- Fixed frame and both cylinders of a 10 mm air slide; 3,000 a year.
- Datums: front face x = 0, centreline y = 0, base z = 0. Sides at y ±46.
- Pistons: 25 H9 bores at y ±20, z 16.5; seals stay within x 45 to 61.
- End closures: 26 mm bodies, 27 mm flanges, DIN 472 27 rings.
- Air: R 1/8 fittings at x 31 and 78, +y side, each feeding both bores; 0.7 MPa, proof 1.05.
- Rail: seat z 37; M6 screws at x 12.5 and 57.5; 5 mm dowels at 35.5 and 80.5.
- Machine: M8 from below or M6 from above at x 23.5 and 68.5; 6 mm pins at 35.5 and 80.5.
- Stop bracket, +y side: tongue 9.98 x 3.8 at x 11.5, M6 at z 6.3 and 26.7; 2,000 N along x at y 58.5, z 43.5.
- Front bumper: 12 mm plug, 4 deep, 13 mm bead, z 28.
- 4 mm switches, -y side, z 10 and 23.

Two long bores and two switch grooves run the full length, so I extrude the section in 6061-T6 with undersize pilot bores, then saw, mill, bore and hone it. Hard anodising gives the seals a lasting surface. It also closes the hole and slot for the machine's 6 mm pins, which are drawn at nominal size, so they are cut to 6.04 and 6.045 mm and end in the middle of H9.

The body is 90.5 mm long and 33 mm high, with a raised pad for the rail. Each bore widens over 30° cones to 26 and then 27 mm. The cones lead the seals in, and the cross drillings open where no piston seal runs.

A 4 mm drilling from each port crosses both bores. Its far end has a reamed seat for a pressed 5 mm ball.

The stop's knock acts far above its screws, so its slot runs up the whole side and takes the load on its flanks. It is 10 mm wide and 4 mm deep, which lets the bracket's shoulders seat before the tongue touches the floor.

M8 threads end 16 mm up. Above them, 11 mm counterbores reach down to z 22 for M6 heads.

CAD program (build123d, mm):

```python
"""Body."""

import math
from collections import namedtuple
from build123d import *

LENGTH = 108
WIDTH = 92
EDGE = 0.3  # broken edges
LEAD = 0.5  # lead-in chamfers
POINT = 140  # drill point angle
SIDES = (-1, 1)
Tapped = namedtuple("Tapped", "d pitch core mouth length depth")
Sunk = namedtuple("Sunk", "d bore depth")
BODY_L, BODY_H = 90.5, 33
BODY_X = LENGTH - BODY_L
PAD_W, PAD_H = 25, 37  # the rail's seat
BORE, BORE_PITCH, BORE_Z = 25, 40, BODY_H / 2  # honed to H9; the pitch leaves a side wall deep enough for its threads
BORE_Y = (-BORE_PITCH / 2, BORE_PITCH / 2)
STEP, SEAT_ANGLE = 0.5, 30  # each end of a bore widens in two steps, which are cones that lead the seals in
SEAT_L = STEP / math.tan(math.radians(SEAT_ANGLE))
CHAMBER, CHAMBER_FRONT, CHAMBER_REAR = BORE + 2 * STEP, 35, 16  # the cross drillings open here, where a piston seal passes free
MOUTH, MOUTH_FRONT, MOUTH_REAR = CHAMBER + 2 * STEP, 7.5, 5  # takes a closure's flange
RING_GROOVE_D = 28.4
RING_GROOVE_W = 1.3
RING_LAND = 2.1
CLOSURE_AT = RING_LAND + RING_GROOVE_W
MOUNT_FIRST, MOUNT_PITCH = 23.5, 45
MOUNT_X = (MOUNT_FIRST, MOUNT_FIRST + MOUNT_PITCH)
MOUNT = Tapped(8, 1.25, 6.8, 8.6, 16, None)  # M8 from below
MOUNT_BORE, MOUNT_FLOOR = 11, 22  # or an ISO 4762 M6 from above
RAIL_SCREW_X = [x - 11 for x in MOUNT_X]
RAIL_SCREW = Sunk(6.6, 11, 11)
DOWEL_X = [x + 12 for x in MOUNT_X]  # rail dowels above, locating hole and slot below
RAIL_DOWEL, DOWEL_L, DOWEL_GRIP = 5, 12, 0.02  # pressed into an undersize reamed hole
DOWEL_HOLE = DOWEL_L / 2 + 1
PIN_D, PIN_DEPTH, PIN_SLOT_L = 6, 6, 7  # 6 H9 hole and slot for the user's ISO 2338 pins
PORT_X = (31, 78)  # retract, extend
PORT = Tapped(9.728, 0.907, 8.62, 10.4, 9.5, 11.5)  # ISO 7-1 Rp 1/8, core reamed, 7.4 of full thread: it seals on an R 1/8 fitting as Rc does
PASSAGE = 4
PLUG_SEAT = 4.92
PLUG_DEPTH = 5
SWITCH_Z = [BORE_Z + s * 6.5 for s in SIDES]
SWITCH_D, SWITCH_MOUTH, SWITCH_IN = 4.3, 3, 4.5  # round grooves for 4 mm cylinder switches
BUMPER_D, BUMPER_SUNK, BUMPER_Z = 12, 4, 28  # end bumper
ADJUSTER_X = 21
ADJUSTER_L = 16
ADJUSTER_Y = WIDTH / 2
SLOT_W = 10
TONGUE_H = 3.8
SLOT_DEPTH, SLOT_R = TONGUE_H + 0.2, 0.5  # the shoulders seat, and clamp the slot's lips; the tongue clears its floor
ADJUSTER_SCREW_Z = [BORE_Z + s * 10.2 for s in SIDES]
ADJUSTER_TAP = Tapped(6, 1, 5, 6.4, 9, 10.5)  # flat-bottomed, it stops short of the bore
BEAD = 0.5
BEAD_LAND = 2
BEAD_PLAY = 0.2
DOWN = (Align.CENTER, Align.CENTER, Align.MAX)
TO_REAR, TO_FRONT, TO_PORTS, TO_SWITCHES, TO_BASE = (0, 90, 0), (0, -90, 0), (-90, 0, 0), (90, 0, 0), (180, 0, 0)


def point_length(d):
    return d / 2 / math.tan(math.radians(POINT / 2))


def countersink(d, mouth):
    Cone(d / 2, mouth / 2, (mouth - d) / 2, align=DOWN, mode=Mode.SUBTRACT)


def plain_hole(d, depth, lead=0):
    Cylinder(d / 2, depth, align=DOWN, mode=Mode.SUBTRACT)
    if lead:
        countersink(d, d + 2 * lead)


def drilled_hole(d, depth, lead=0):
    plain_hole(d, depth, lead)
    with Locations((0, 0, -depth)):
        Cone(0, d / 2, point_length(d), align=DOWN, mode=Mode.SUBTRACT)


def tapped_hole(t, flat=False):
    plain_hole(t.d, t.length)
    countersink(t.d, t.mouth)
    if t.depth:
        (plain_hole if flat else drilled_hole)(t.core, t.depth)


def sunk_hole(s, through):
    plain_hole(s.d, through)
    plain_hole(s.bore, s.depth, EDGE)


def dowel_hole(d):
    """Reamed for half the dowel's length, with room under it."""
    drilled_hole(d, DOWEL_HOLE, EDGE)


def bead_room(d):
    return d + 2 * BEAD + BEAD_PLAY


def plug_pocket(d, depth):
    """A pocket that is undercut for a plug's bead."""
    plain_hole(d, depth, LEAD)
    with Locations((0, 0, -BEAD_LAND)):
        plain_hole(bead_room(d), depth - BEAD_LAND)


def pin_slot():
    """The user's locating slot, as a solid under z = 0."""
    with BuildPart(mode=Mode.PRIVATE) as slot:
        with BuildSketch():
            SlotOverall(PIN_SLOT_L, PIN_D)
        extrude(amount=-PIN_DEPTH)
        with BuildSketch():
            SlotOverall(PIN_SLOT_L + 2 * EDGE, PIN_D + 2 * EDGE)
        extrude(amount=-EDGE, taper=45)
    return slot.part


def outline(points, plane=Plane.XZ):
    """A closed sketch through points; in the default plane they are (radius, z) of a turned piece."""
    with BuildSketch(plane, mode=Mode.PRIVATE) as sketch:
        with BuildLine():
            Polyline(*points, close=True)
        make_face()
    return sketch.sketch


def mirrored(half):
    return half + [(-y, z) for y, z in reversed(half)]


def body_section():
    half = [(WIDTH / 2 - LEAD, 0), (WIDTH / 2, LEAD), (WIDTH / 2, BODY_H - LEAD), (WIDTH / 2 - LEAD, BODY_H),
            (PAD_W / 2 + 1, BODY_H), (PAD_W / 2, BODY_H + 1), (PAD_W / 2, PAD_H)]
    return mirrored(half)


def mouth_profile(depth, chamber):
    """One end of a bore: chamfer, ring groove, conical seat, chamber and lead-in cone, under z = 0."""
    r, groove = MOUTH / 2, RING_GROOVE_D / 2
    return [(0, 0), (r + LEAD, 0), (r, -LEAD), (r, -RING_LAND), (groove, -RING_LAND), (groove, -CLOSURE_AT),
            (r, -CLOSURE_AT), (r, -depth), (CHAMBER / 2, -depth - SEAT_L),
            (CHAMBER / 2, -chamber), (BORE / 2, -chamber - SEAT_L), (0, -chamber - SEAT_L)]


def make_mouth(depth, chamber):
    with BuildPart(mode=Mode.PRIVATE) as mouth:
        revolve(outline(mouth_profile(depth, chamber)), Axis.Z)
    return mouth.part


front_mouth, rear_mouth, slot = make_mouth(MOUTH_FRONT, CHAMBER_FRONT), make_mouth(MOUTH_REAR, CHAMBER_REAR), pin_slot()
with BuildPart() as body:
    with BuildSketch(Plane.YZ):  # the extruded section, with bores and switch grooves
        Polygon(*body_section(), align=None)
        with Locations(*[(y, BORE_Z) for y in BORE_Y]):
            Circle(BORE / 2, mode=Mode.SUBTRACT)
        with Locations(*[(SWITCH_IN - WIDTH / 2, z) for z in SWITCH_Z]):
            Circle(SWITCH_D / 2, mode=Mode.SUBTRACT)
            Rectangle(SWITCH_IN, SWITCH_MOUTH, align=(Align.MAX, Align.CENTER), mode=Mode.SUBTRACT)
    extrude(amount=BODY_L)
    with Locations(*[Location((0, y, BORE_Z), TO_FRONT) for y in BORE_Y]):
        add(front_mouth, mode=Mode.SUBTRACT)
    with Locations(*[Location((BODY_L, y, BORE_Z), TO_REAR) for y in BORE_Y]):
        add(rear_mouth, mode=Mode.SUBTRACT)
    with Locations(Location((0, 0, BUMPER_Z), TO_FRONT)):
        plug_pocket(BUMPER_D, BUMPER_SUNK)
    # base: mounting threads, rail screws, locating hole and slot
    with Locations(*[Location((x, 0, 0), TO_BASE) for x in MOUNT_X]):
        tapped_hole(MOUNT)
        plain_hole(MOUNT.core, PAD_H)
    with Locations(*[Location((x, 0, 0), TO_BASE) for x in RAIL_SCREW_X]):
        sunk_hole(RAIL_SCREW, PAD_H)
    with Locations(Location((DOWEL_X[1], 0, 0), TO_BASE)):
        plain_hole(PIN_D, PIN_DEPTH, EDGE)
    with Locations(Location((DOWEL_X[0], 0, 0), TO_BASE)):
        add(slot, mode=Mode.SUBTRACT)
    # top: counterbores of the mounting bolts, rail dowels
    with Locations(*[(x, 0, PAD_H) for x in MOUNT_X]):
        plain_hole(MOUNT_BORE, PAD_H - MOUNT_FLOOR, EDGE)
    with Locations(*[(x, 0, PAD_H) for x in DOWEL_X]):
        dowel_hole(RAIL_DOWEL - DOWEL_GRIP)
    # each port leads into a cross drilling through both bores, plugged at the far side
    with Locations(*[Location((x, WIDTH / 2, BORE_Z), TO_PORTS) for x in PORT_X]):
        tapped_hole(PORT)
        plain_hole(PASSAGE, WIDTH)
    with Locations(*[Location((x, -WIDTH / 2, BORE_Z), TO_SWITCHES) for x in PORT_X]):
        drilled_hole(PLUG_SEAT, PLUG_DEPTH, EDGE)
    # slot and threads of the adjuster block
    adjuster_x = ADJUSTER_X + ADJUSTER_L / 2 - BODY_X
    with BuildSketch(), Locations((adjuster_x, ADJUSTER_Y)):
        RectangleRounded(SLOT_W, 2 * SLOT_DEPTH, SLOT_R)
    extrude(amount=BODY_H, mode=Mode.SUBTRACT)
    with Locations(*[Location((adjuster_x, ADJUSTER_Y - SLOT_DEPTH, z), TO_PORTS) for z in ADJUSTER_SCREW_Z]):
        tapped_hole(ADJUSTER_TAP, flat=True)

result = body.part
```
